- Drives the first wheel of a robot's gearbox from the motor shaft, in oil, both ways, at up to 4,500 rpm.
- Datum: the end face of the shaft's nose.
- Wheel: needs 19 teeth, normal module 1, 20° pressure angle, 13° left hand, shift 0.2, from 0 to 27 mm ahead of the datum.
- Shaft: hardened steel, 28 outside with a neck of 24; a bore of 16 H6 runs 34 deep from the datum, with a 0.8 chamfer at its mouth.
- Torque 13.5 N m rated, 40 N m peak. Tooth force at the peak 4.4 kN, at the middle of the teeth.
- Seals for a 28 mm shaft must pass over it.
- Quantity: 3,000 a year.

Small teeth under reversing load need a hard skin on a tough core: 16MnCr5, turned, hobbed and case-hardened. Only the shank is ground afterwards. The flanks stay as hobbed, so noise needs a test.

With the given shift the tip is 21.9 across, well inside the seals. Both ends of the teeth have a 1 mm chamfer.

A key would weaken a 16 mm shank, so I press it in. At 16.04 js6 and 30 long it has at least 0.0235 mm of interference. With a friction of 0.1, and the neck's 24 mm taken all along, that holds about 98 N m.

The shank's root is a weak section: 4,385 N x 13.5 mm over 405 mm³ gives 146 MPa of bending, before thrust and torque are added. It has a 0.6 radius, which the bore's 0.8 chamfer clears, so the teeth's end face stops squarely on the nose.

The model, in CadQuery:

```python
"""Pinion."""

import math
import cadquery as cq

NOSE_AT = 25.5
PINION_TIP_AT = 52.5
PINION_L = PINION_TIP_AT - NOSE_AT
TEETH, MODULE, SHIFT, HELIX, PRESSURE_ANGLE, BACKLASH = 19, 1, 0.2, -13, 20, 0.06  # left hand
PINION_PITCH_D = TEETH * MODULE / math.cos(math.radians(HELIX))
PINION_D = PINION_PITCH_D + 2 * MODULE * (1 + SHIFT)
CENTRE_D = 8  # 60 degree centre in the pinion's tip
SHANK_D = 16
SHANK_L = 30
SHANK_FIT = 0.04
SHANK_BLEND = 0.6


def polar(r, angle):
    return r * math.cos(math.radians(angle)), r * math.sin(math.radians(angle))


TOOTH_CHAMFER = 1
SHANK_R = (SHANK_D + SHANK_FIT) / 2


def gear_section():
    """The involute teeth in the transverse plane, with a tooth on the x axis."""
    pitch = PINION_PITCH_D / 2
    pressure = math.atan(math.tan(math.radians(PRESSURE_ANGLE)) / math.cos(math.radians(HELIX)))
    base, root, tip = pitch * math.cos(pressure), pitch - (1.25 - SHIFT) * MODULE, PINION_D / 2 + 0.1
    involute = lambda a: math.tan(a) - a
    thickness = math.pi / 2 + 2 * SHIFT * math.tan(math.radians(PRESSURE_ANGLE))
    half = lambda r: math.degrees(thickness / TEETH - BACKLASH / 4 / pitch + involute(pressure) - involute(math.acos(min(base / r, 1))))
    radii = [root + 0.3, *(base + (tip - base) * k / 4 for k in range(5))]
    section = cq.Workplane("XY").moveTo(*polar(radii[0], -half(base)))
    for k in range(TEETH):
        middle, step = 360 * k / TEETH, 360 / TEETH
        rising = [polar(r, middle - half(r)) for r in radii]
        falling = [polar(r, middle + half(r)) for r in reversed(radii)]
        section = (
            section.spline(rising[1:], includeCurrent=True)
            .lineTo(*falling[0])
            .spline(falling[1:], includeCurrent=True)
            .threePointArc(polar(root, middle + step / 2), polar(radii[0], middle + step - half(base)))
        )
    return section.close()


twist = math.degrees(PINION_L * math.tan(math.radians(HELIX)) / (PINION_PITCH_D / 2))
blank = cq.Workplane("XY").circle(PINION_D / 2).extrude(PINION_L).edges("%CIRCLE").chamfer(TOOTH_CHAMFER)
shank = cq.Workplane("XY").circle(SHANK_R).extrude(-SHANK_L).faces("<Z").edges().chamfer(0.8)
centre = cq.Solid.makeCone(
    CENTRE_D / 2, 0, CENTRE_D / 2 * math.sqrt(3), pnt=cq.Vector(0, 0, PINION_L), dir=cq.Vector(0, 0, -1)
)

result = (
    gear_section()
    .twistExtrude(PINION_L, twist)
    .intersect(blank)
    .union(shank)
    .edges("%CIRCLE")
    .filter(lambda e: abs(e.radius() - SHANK_R) < 0.0025 and abs(e.Center().z) < 0.005)
    .fillet(SHANK_BLEND)
    .cut(cq.Workplane(obj=centre))
)
```
